When a jib crane's column stands 1 in 1000 out of plumb, its loaded arm drifts with 13 N m, and a friction damper has to hold it while adding no more than 130 N m to the push of the person who slews it. This part is the damper's rubbing piece: springs press it with 2700 N onto a dry, flat steel track on the arm, 47 mm from the pivot, and a fixed 20.5 mm bore guides it from 4 mm above the track upward. Above it lie a washer and springs, 13.75 mm high together with a 10.2 mm hole through them, then a set screw whose thread ends 29.9 mm above the track; all of them must come out upward before the arm is taken down. It works at -10 to +40 °C, and 300 are made a year.

To hold 13 N m, the pad needs a friction of only 13 / (2700 N x 0.047 m) = 0.10. Dry phenolic laminate on steel gives about 0.35, so it holds 2700 x 0.35 x 0.047 = 44 N m, over three times the drift and well under the 130 N m allowed. That friction value is to be tested.

It is a plain cylinder turned from laminate, 20.3 mm across, so it slides in the bore with 0.1 mm a side. A 1 mm chamfer rounds off the rubbing end and leaves a face of 18.3 mm, which carries 2700 N / 263 mm² = 10 MPa.

The length of 20 mm keeps 16 mm in the guide. It also puts the set screw's end at 20 + 13.75 = 33.75 mm above the track, so the screw can follow 3.9 mm of wear before it reaches the end of its thread.

An M5 thread in the top, 10 mm deep, can be reached through the springs. A screw in it lifts the pad, and the washer and springs come up on top.

CAD program (FreeCAD, mm):

```python
"""Damper pad."""

import FreeCAD as App
import Part
from FreeCAD import Vector

CHAMFER = 1  # round the rubbing end
DAMPER_THREAD = 22
DAMPER_PITCH = 1.5
DAMPER_BORE = DAMPER_THREAD - DAMPER_PITCH  # guides the pad and the DIN 2093 A20 springs
PAD_D = DAMPER_BORE - 0.2
PAD_L = 20
PAD_THREAD = 5  # a screw in it lifts pad, washer and springs out together, before the arm is taken down
PAD_TAP_L = 10
PAD_DRILL_L = 12.5
PITCH = {4: 0.7, 5: 0.8, 6: 1, 8: 1.25, 10: 1.5, 12: 1.75, 16: 2}  # ISO 261, coarse


def core(d):
    """The tapping drill of a coarse thread."""
    return round(d - PITCH[d], 1)


pad = Part.makeCylinder(PAD_D / 2, PAD_L)
pad = pad.makeChamfer(CHAMFER, [e for e in pad.Edges if e.CenterOfMass.z < 0.01])
pad = pad.cut(Part.makeCylinder(core(PAD_THREAD) / 2, PAD_DRILL_L, Vector(0, 0, PAD_L - PAD_DRILL_L)))
pad = pad.cut(Part.makeCylinder(PAD_THREAD / 2, PAD_TAP_L, Vector(0, 0, PAD_L - PAD_TAP_L)))

result = pad
Part.show(result)
```
